- An earth point on the side of a steel vacuum vessel, for a ring terminal under an M4 screw.
- The vessel wall is a stainless steel 304 cylinder, 200 mm outside and only 2 mm thick. It must not be drilled.
- Datum: the outside of the wall. The point lies 195 mm above the vessel's lower face, on open wall.
- It has to conduct well to the wall and stay on for good.
- Load: tightening of the screw and a tug on the wire.
- Indoor air, wiped with solvents; 400 a year.

A 2 mm vacuum wall can't hold a thread, so the thread goes into a small boss welded on the outside. The weld is also the electrical path. Stainless steel 304 matches the wall and needs no coating that would insulate the terminal.

The boss is turned from bar, 10 mm across and 7 high, with a 0.5 mm chamfer at the outer edge. M4 runs right through, which gives 7 mm of thread, 1.75 times the screw's diameter. The undrilled wall closes the hole's inner end, so the screw must reach in less than 7 mm, or it presses on the thin wall and leaves the terminal loose. An M4x8 under a 0.8 mm terminal and a 0.5 mm spring washer reaches 6.7 mm; an M4x10 is too long.

The foot stays flat. On a 100 mm radius its edge stands off by only 5² / 200 = 0.13 mm, which the weld bridges, so a hollowed foot would be wasted work.

CAD program (OpenSCAD, mm):

```openscad
// Earth boss.

$fn = 96;

EARTH_H = 7;
EARTH_D = 10;
EARTH_HOLE_D = 4;
CHAMFER = 0.5;
eps = 0.01;

difference() {
    union() {
        cylinder(d = EARTH_D, h = EARTH_H - CHAMFER);
        translate([0, 0, EARTH_H - CHAMFER])
            cylinder(d1 = EARTH_D, d2 = EARTH_D - 2 * CHAMFER, h = CHAMFER);
    }
    translate([0, 0, -eps])
        cylinder(d = EARTH_HOLE_D, h = EARTH_H + 2 * eps);
}
```
